- Holds the lower front corner of a rover's plastic side cover off its aluminium frame.
- Datum: the frame's outer face, at the post's axis.
- Frame: 3 mm thick here, with a 4 mm hole on the axis, reached from behind by a screwdriver.
- Cover: its smooth inner face crosses the axis 62.9 mm out and leans 4.9° toward the frame going up. Nothing may pierce it.
- Between 20 °C and −40 °C the cover moves about 0.5 mm sideways against the frame. The post must follow without straining the joint.
- The cover weighs about 0.4 kg on four such supports, so its weight hardly counts.
- Vacuum and dust. Four a year.

The joint at the cover must be bonded, and the bond should see little force when the cover shrinks. That asks for a slender stem with a broad head.

The stem is 10 mm across and flares to a 14 mm head. Pushed 0.5 mm sideways at the head, a nylon stem this long pushes back with about 5 N if the thin cover lets the head tilt, and 20 N if not; at 14 mm all the way it would be nearly four times as much.

The head's end is cut to the cover's 4.9° lean and stops 0.1 mm short of it, which leaves room for adhesive. The foot is flat and has a 2.8 mm hole, 12 mm deep, for a 3.5 mm thread-forming screw from behind the frame.

Four pieces a year with a slanted end are printed in PA12 powder, which needs no tool and takes the screw directly.

CAD program (CadQuery, mm):

```python
"""Lower post."""

import cadquery as cq

PILOT = {2.9: 2.3, 3.5: 2.8}  # holes for thread-forming screws
FRAME_FACE = 41
SKIN_WALL = 2
SKIN_FACE = ((300, 107), (465, 93))
POSTS = {"upper": [(560, 444), (765, 444)], "middle": [(690, 334)], "lower": [(440, 313)]}


def between(rows, x):
    """A table read on straight lines."""
    a, b = rows
    return a[1] + (b[1] - a[1]) * (x - a[0]) / (b[0] - a[0])


height = POSTS["lower"][0][1]

top = [(y, between(SKIN_FACE, height + y) - SKIN_WALL - FRAME_FACE - 0.1) for y in (-10, 10)]
z = top[0][1]

post = (
    cq.Workplane("XZ")
    .polyline([(0, 0), (5, 0), (5, z - 10), (7, z - 5), (7, z + 2), (0, z + 2)])
    .close()
    .revolve(360, (0, 0, 0), (0, 1, 0))
    .faces("<Z")
    .edges()
    .chamfer(0.5)
)
above = cq.Workplane("YZ").polyline([*top, (10, 100), (-10, 100)]).close().extrude(10, both=True)
post = post.cut(above)
post = post.faces("<Z").workplane(origin=(0, 0, 0)).hole(PILOT[3.5], 12)

result = post
```
